- Last housing of a welding robot's wrist, 600 a year. It swings ±140° about axis A and carries the tool flange on axis B, square to A. From their crossing, x runs forward along B and y along A.
- Drive hub, face at y = −42: 76 mm spigot; eight M3 threads on an 85 mm circle, every 28° from 82.5° off +x, turning towards +z; 4 mm pin at x = −42.
- Flange bearing 60 × 80 × 10 mm at x = 51 to 61. Its retainer has six M3 on an 87 mm circle.
- Greased mitre gears, 74.1 mm over the teeth, on both axes. The flange gear's 50 mm tail runs in a 50 × 58 × 4 mm seal at x = 25 to 29.
- Cable liner on the rear face, x = 22.5: two M3 on an 83 mm circle, 65° either side of +y.
- Behind that face, a moving cable needs all space beyond y = −20.
- Torque: 60 N m about A, 30 about B. Splashes, IP67.

Two round gear rooms cross at a right angle, and the cable allows a wall on one side only. The body is therefore a ring round axis B with a single cheek on axis A. Investment casting in A356 gives both rooms from a wax die with a slide in each bore. Bores, faces and holes are then machined.

The ring is 94 mm across. That leaves 7 mm round the 80 mm bearing bore, and the retainer's M3 threads run midway, with 2 mm of metal on each side. The bore is 11.5 mm deep, so the retainer's spigot can enter in front of the bearing.

The cheek ends at y = −24, 4 mm clear of the cable. Its eight screws sit in counterbores on the side away from the ring. At 3 kN each they grip 8 × 3 kN × 0.1 × 42.5 mm = 102 N m, against 60.

Behind the gear room a 58 mm bore holds the tail's seal. A tapped M8 × 1 grease outlet opens through the ring's side.

The part in CadQuery (millimetres):

```python
"""Wrist body."""

import math
import cadquery as cq

DRILL_POINT = 140
JIG_POINT = 118
LEAD_IN = 0.5


def polar(r, angle, u=0, v=0):
    return (u + r * math.cos(math.radians(angle)), v + r * math.sin(math.radians(angle)))


def circle_of(d, count, first=0, step=None, centre=(0, 0)):
    return [polar(d / 2, first + k * (step or 360 / count), *centre) for k in range(count)]


def spun(profile, plane, points=((0, 0),)):
    """Solids of revolution about the plane's normal at each point, through (diameter, height)."""
    solid = (
        cq.Workplane("XZ")
        .polyline([(d / 2, z) for d, z in profile])
        .close()
        .revolve(360, (0, 0, 0), (0, 1, 0))
        .val()
    )
    return plane.pushPoints(list(points)).eachpoint(lambda loc: solid.moved(loc), True)


def stepped_hole(d, depth, drill, drill_depth, point=DRILL_POINT):
    """The profile of a tapped or reamed hole with its drilled end."""
    tip = drill_depth + drill / 2 / math.tan(math.radians(point / 2))
    return [(0, 0), (d, 0), (d, -depth), (drill, -depth), (drill, -drill_depth), (0, -tip)]


WRIST_D = 94
J5_HUB_FACE = 42
WRIST_BODY_DOWEL = [(-42, 0)]
WRIST_BODY_SCREWS = circle_of(85, 8, 82.5, 28)
J6_RETAINER_SCREWS = circle_of(87, 6, 30)
MITRE_ROOM = 76
J6_BEARING = (60, 80, 10)
J6_BEARING_AT = 51
J6_BEARING_END = J6_BEARING_AT + J6_BEARING[2]
WRIST_BODY_INNER, WRIST_BODY_BACK, WRIST_BODY_FRONT = 24, 22.5, J6_BEARING_END + 1.5
TAIL_SEAL, GEAR_ROOM_FLOOR = (50, 58, 4), 29  # it is pressed into the wrist body, and its lip runs on the mitre's hardened, ground tail
WRIST_LINER_SCREWS = circle_of(83, 2, -65, 130)

# ring, cheek and gusset
ring = (
    cq.Workplane("YZ", origin=(WRIST_BODY_BACK, 0, 0))
    .circle(WRIST_D / 2)
    .extrude(WRIST_BODY_FRONT - WRIST_BODY_BACK)
    .edges("<X")
    .fillet(1.5)
)
cheek = (
    cq.Workplane("XZ", origin=(0, -WRIST_BODY_INNER, 0))
    .circle((WRIST_D - 1) / 2)
    .extrude(J5_HUB_FACE + 1 - WRIST_BODY_INNER)
)
gusset = (
    cq.Workplane("XY")
    .polyline([(20, -30), (20, -40), (52, -40), (52, -8), (30, -8)])
    .close()
    .extrude(33, both=True)
    .edges("|Z and >X and <Y")
    .fillet(6)
)
wrist = ring.union(cheek).union(gusset)

# J6 side: mitre's tail, seal bore, gear room and bearing bore
floor = GEAR_ROOM_FLOOR
seal_d = TAIL_SEAL[1]
seal_floor = floor - TAIL_SEAL[2]
tail_d = TAIL_SEAL[0] + 2
gear_d = MITRE_ROOM - 0.5
bearing_d = J6_BEARING[1]
j6_room = [
    (0, 10),
    (50, 10),
    (50, seal_floor - 4),
    (tail_d, seal_floor - 4),
    (tail_d, seal_floor),
    (seal_d, seal_floor),
    (seal_d, floor - LEAD_IN),
    (seal_d + 2 * LEAD_IN, floor),
    (gear_d, floor),
    (gear_d, J6_BEARING_AT),
    (bearing_d, J6_BEARING_AT),
    (bearing_d, WRIST_BODY_FRONT - LEAD_IN),
    (bearing_d + 2 * LEAD_IN, WRIST_BODY_FRONT),
    (bearing_d + 2 * LEAD_IN, WRIST_BODY_FRONT + 1),
    (0, WRIST_BODY_FRONT + 1),
]
wrist = wrist.cut(spun(j6_room, cq.Workplane("YZ")))

# J5 side: the floor of the room rises in a ring between the mitre's teeth and its screws,
# as a wall for the tail's seal; then the J5 pilot and the hub face
j5_room = [
    (0, floor),
    (26, floor),
    (30, floor + 2),
    (57, floor + 2),
    (62, floor),
    (73, floor),
    (73, J5_HUB_FACE - 10),
    (MITRE_ROOM, J5_HUB_FACE - 10),
    (MITRE_ROOM, J5_HUB_FACE - LEAD_IN),
    (MITRE_ROOM + 2 * LEAD_IN, J5_HUB_FACE),
    (WRIST_D, J5_HUB_FACE),
    (WRIST_D, J5_HUB_FACE + 6),
    (0, J5_HUB_FACE + 6),
]
wrist = wrist.cut(spun(j5_room, cq.Workplane("XZ")))

# retainer screws, M3
wrist = wrist.cut(
    spun(
        stepped_hole(3, 7.5, 2.5, 8.5),
        cq.Workplane("YZ", origin=(WRIST_BODY_FRONT, 0, 0)),
        J6_RETAINER_SCREWS,
    )
)

# hub screws, M3 counterbored from the inner side
wrist = (
    wrist.copyWorkplane(cq.Workplane("ZX", origin=(0, -WRIST_BODY_INNER, 0)))
    .pushPoints([(z, x) for x, z in WRIST_BODY_SCREWS])
    .cboreHole(3.4, 6, 3, J5_HUB_FACE - WRIST_BODY_INNER + 0.5)
)

# dowel, reamed
wrist = wrist.cut(
    spun(
        stepped_hole(4, 6, 3.8, 7),
        cq.Workplane("XZ", origin=(0, -J5_HUB_FACE, 0)),
        WRIST_BODY_DOWEL,
    )
)

# grease outlet, DIN 906 M8 x 1, through the wall of the ring
outlet = cq.Workplane("ZX", origin=(43, WRIST_D / 2 + 2, 0)).circle(8 / 2).extrude(-14)
wrist = wrist.cut(outlet)

# liner screws, M3
wrist = wrist.cut(
    spun(
        stepped_hole(3, 8, 2.5, 9, JIG_POINT),
        cq.Workplane("ZY", origin=(WRIST_BODY_BACK, 0, 0)),
        [(z, y) for y, z in WRIST_LINER_SCREWS],
    )
)

result = wrist
```
